Needed: 200,000 front halves a year for the tilting camera head of a toy quadcopter. The head holds a camera module with a sensor block 6 × 6 × 2.5 mm and a lens barrel 5.6 mm across and 3.6 mm long, which must look straight ahead. Take the point where the tilt axis crosses the centreline as datum. Supports stand on both sides with their inner faces 8.7 mm out. Each has a 2.2 mm bore, 11.8 mm deep from the datum, an O-ring of 2 × 1 mm round the axle, and a curved stop slot between radii of 2.75 and 3.9 mm, 1.2 mm deep. The slot's ends lie in the upright plane through the axis and 1.6 mm below the axis. The head turns by finger from level to 90° down. A wall stands 8.0 mm behind the axis, and a rear half closes the head. A black film, 0.5 mm thick, covers its face.

I split the head in the upright plane through the tilt axis. The front half is then ABS, moulded along the line of sight, and the parting runs through the stub axles, so they need no slides.

The half drum has a radius of 6.3 mm, which passes the rear wall with 1.7 mm to spare, and it is 17 mm wide, so 0.2 mm remains at each support. The axles are 2.0 mm thick and end 11.5 mm out, 0.3 mm short of the bores' floors. A lug beside each axle runs in the stop slot.

An oval snout, 16 × 10 mm, reaches 7.8 mm ahead. The lens sits 3 mm to one side in a 5.7 mm bore, with 2.15 mm of wall round it, and the other side is cored. That leaves 1.0 mm behind the film and 1.3 mm at the side, but 2.2 mm above and below the core. There and round the lens that is over twice the 1 mm I want, and between lens and core the plastic gathers to about 3 mm, so sink marks may show. Before the mould is cut, one oval core, 14 × 8 mm, must take in both sides and end 1.0 mm behind the film, which leaves 1.0 mm all round. In it, four ribs 0.6 mm thick must run in along the lens's diagonals to the 5.7 mm bore, with their rear ends 3.6 mm ahead of the axis, to guide the barrel and seat the sensor block's corners. Four short ribs hold the sensor block with 0.03 mm above and below, so the picture is square. The film lies in a 0.5 mm recess behind a 0.9 mm rim, where its edge can't be picked at.

The part in CadQuery (millimetres):

```python
"""Camera front."""

import math
import cadquery as cq

WALL = 0.9  # the stop lugs are rooted half this deep in the drum's sides
CAMERA_WALL = 1.0
DRAFT = 0.6
SLOPE = math.tan(math.radians(DRAFT))
GAP = 0.1  # round the lens barrel, on the diameter, and between its tip and the film
LEAD_IN = 0.3
DRUM_R, DRUM_HALF = 6.3, 8.5
SNOUT_W, SNOUT_H, SNOUT_L, FACE_RIM, FACE_T = 16, 10, 7.8, 0.9, 0.5
LENS_X = 3
LENS_D = 5.6
LENS_L = 3.6
SENSOR_W = 6
SENSOR_SEAT, SENSOR_GRIP = SENSOR_W / 2 + 0.03, 1.6  # ribs hold the sensor square
AXLE_D = 2
AXLE_END = 11.5
STOP_IN, STOP_OUT, STOP_W = 2.85, 3.7, 1.6
GIMBAL_IN = 8.7


def drum_half(inset=0.0):
    """The front half of the drum."""
    end = DRUM_HALF - inset
    narrow = end - 8 * SLOPE
    front = (
        cq.Workplane("XY")
        .polyline([(-end, 0), (end, 0), (narrow, -8), (-narrow, -8)])
        .close()
        .extrude(10, both=True)
    )
    return cq.Workplane("YZ").circle(DRUM_R - inset).extrude(DRUM_HALF + 1, both=True).intersect(front)


wall_at = SNOUT_L - FACE_T - CAMERA_WALL
shoulder = SNOUT_L - FACE_T - GAP - LENS_L

flare = (SNOUT_L - 1) * SLOPE
snout = (
    cq.Workplane("XZ", origin=(0, -1, 0))
    .slot2D(SNOUT_W + 2 * flare, SNOUT_H + 2 * flare)
    .extrude(SNOUT_L - 1, taper=DRAFT)
)
head = drum_half().edges("not %LINE").fillet(0.4).union(snout)
head = head.faces("<Y").edges().fillet(0.6)
head = head.cut(
    cq.Workplane("XZ", origin=(0, -(SNOUT_L - FACE_T), 0))
    .slot2D(SNOUT_W - 2 * FACE_RIM, SNOUT_H - 2 * FACE_RIM)
    .extrude(FACE_T)
)

# the hollow, less the lens block and the sensor ribs
lens_block = (
    cq.Workplane("XY")
    .polyline([
        (LENS_X - 3.6, -SNOUT_L),
        (DRUM_HALF, -SNOUT_L),
        (DRUM_HALF, -shoulder),
        (LENS_X - 3.6 + (SNOUT_L - shoulder) * SLOPE, -shoulder),
    ])
    .close()
    .extrude(7, both=True)
)
x0, x1 = -SNOUT_W / 2 + 1.3, LENS_X - 3.7
side_pocket = (
    cq.Workplane("XZ", origin=((x0 + x1) / 2, -1, 0))
    .placeSketch(cq.Sketch().rect(x1 - x0, 5.6).vertices().fillet(2))
    .extrude(wall_at - 1, taper=DRAFT)
)
ribs = (
    cq.Workplane("XZ", origin=(LENS_X, -(shoulder - SENSOR_GRIP), 0))
    .rarray(4, SENSOR_SEAT + DRUM_R, 2, 2)
    .rect(1.2, DRUM_R - SENSOR_SEAT)
    .extrude(SENSOR_GRIP)
)
head = head.cut(drum_half(CAMERA_WALL).cut(lens_block).union(side_pocket).cut(ribs))

# lens bore, narrowest at the front
bore_r = (LENS_D + GAP) / 2
head = head.cut(
    cq.Workplane(obj=cq.Solid.makeCone(
        bore_r + flare, bore_r, SNOUT_L - 1, cq.Vector(LENS_X, -1, 0), cq.Vector(0, -1, 0)
    ))
)

# stub axles and tilt stops
axle = (
    cq.Workplane("YZ", origin=(DRUM_HALF - CAMERA_WALL, 0, 0))
    .circle(AXLE_D / 2)
    .extrude(AXLE_END - DRUM_HALF + CAMERA_WALL)
    .faces(">X")
    .edges()
    .chamfer(LEAD_IN)
)
stop = (
    cq.Workplane("YZ", origin=(DRUM_HALF - WALL / 2, 0, 0))
    .polyline([(0, STOP_IN), (0, STOP_OUT), (-STOP_W / 2, STOP_OUT), (-STOP_W, STOP_OUT - 0.3), (-STOP_W, STOP_IN)])
    .close()
    .extrude(GIMBAL_IN + 1 - DRUM_HALF + WALL / 2)
)
for lug in (axle, stop):
    head = head.union(lug).union(lug.mirror("YZ"))

result = head
```
